Hold a tubular radio antenna upright on a rover's mast. The antenna is 42 mm in diameter, 380 mm long and weighs 320 g. It is gripped 255 mm above its lower end, which puts its centre of mass about 65 mm below the grip; a sunk rivet lies 98 mm below the grip. A flat stand-off block on the mast, 20 mm wide and 32 mm high, ends 36 mm from the antenna's axis. Two 4.2 mm screws, 16 mm apart vertically, come through the mast and the block and project 10 mm. Driving over rocks can shake the antenna at ten times its weight. It must be possible to turn or remove the antenna without taking the mount off the mast. One piece a year, in sun, dust and rain.

The antenna has to come free while the mount stays, so I make a slit collar with its own screw and leave the two mast screws alone. Printing it in nylon powder gives collar, pad and lugs in one piece, and nylon bends enough to close on the tube.

The bore is 42 mm with a 3.5 mm wall. A 2 mm slit runs out through a lug at the side. One screw crosses it, passing a 4.5 mm hole on the near side and biting into a 3.3 mm hole on the far side, so there is no nut.

A 20 mm wide pad reaches back 36 mm to the block. The collar is 32 mm tall, the same as the block, which gives the antenna a long grip. The pad's screw holes are 12 mm deep for 10 mm of screw. A 31 N shake, 65 mm below the grip, makes 2 N·m, or about 140 N on one screw.

CAD program (build123d, mm):

```python
"""Antenna clamp. A slit collar; a screw across the slit draws it shut."""

from build123d import *

CLEAR = {2.5: 2.9, 3: 3.4, 4: 4.5, 5: 5.5, 6: 6.6, 8: 9}
PRINT_PILOT = {3: 2.5, 4: 3.3}  # for thread-forming screws
TUBE = 20
ANTENNA_D = 42
ANTENNA_OFF = 56
ANTENNA_FIX = 16
DOWN = (Align.CENTER, Align.CENTER, Align.MAX)


def both(x):
    return (-x, x)


def on(origin, z_dir, x_dir=None):
    """A place at origin whose z points along z_dir."""
    return Location(Plane(origin, x_dir or ((1, 0, 0) if abs(z_dir[0]) < 0.9 else (0, 1, 0)), z_dir))


def bore(d, depth):
    Cylinder(d / 2, depth, align=DOWN, mode=Mode.SUBTRACT)


ANTENNA_BLOCK = 20

back = ANTENNA_OFF - ANTENNA_BLOCK
with BuildPart() as p:
    with BuildSketch():
        Circle(ANTENNA_D / 2 + 3.5)
        with Locations((-back, 0)):
            Rectangle(back, TUBE, align=(Align.MIN, Align.CENTER))
        with Locations((0, ANTENNA_D / 2 + 6)):
            Rectangle(22, 16)
        Circle(ANTENNA_D / 2, mode=Mode.SUBTRACT)
        with Locations((4, ANTENNA_D / 2 + 5)):
            Rectangle(2, 22, mode=Mode.SUBTRACT)
    extrude(amount=16, both=True)
    with Locations([on((-back, 0, z), (-1, 0, 0)) for z in both(ANTENNA_FIX / 2)]):
        bore(PRINT_PILOT[4], 12)
    with Locations(on((11, ANTENNA_D / 2 + 8, 0), (1, 0, 0))):
        bore(CLEAR[4], 7)
        bore(PRINT_PILOT[4], 22)

result = p.part
```
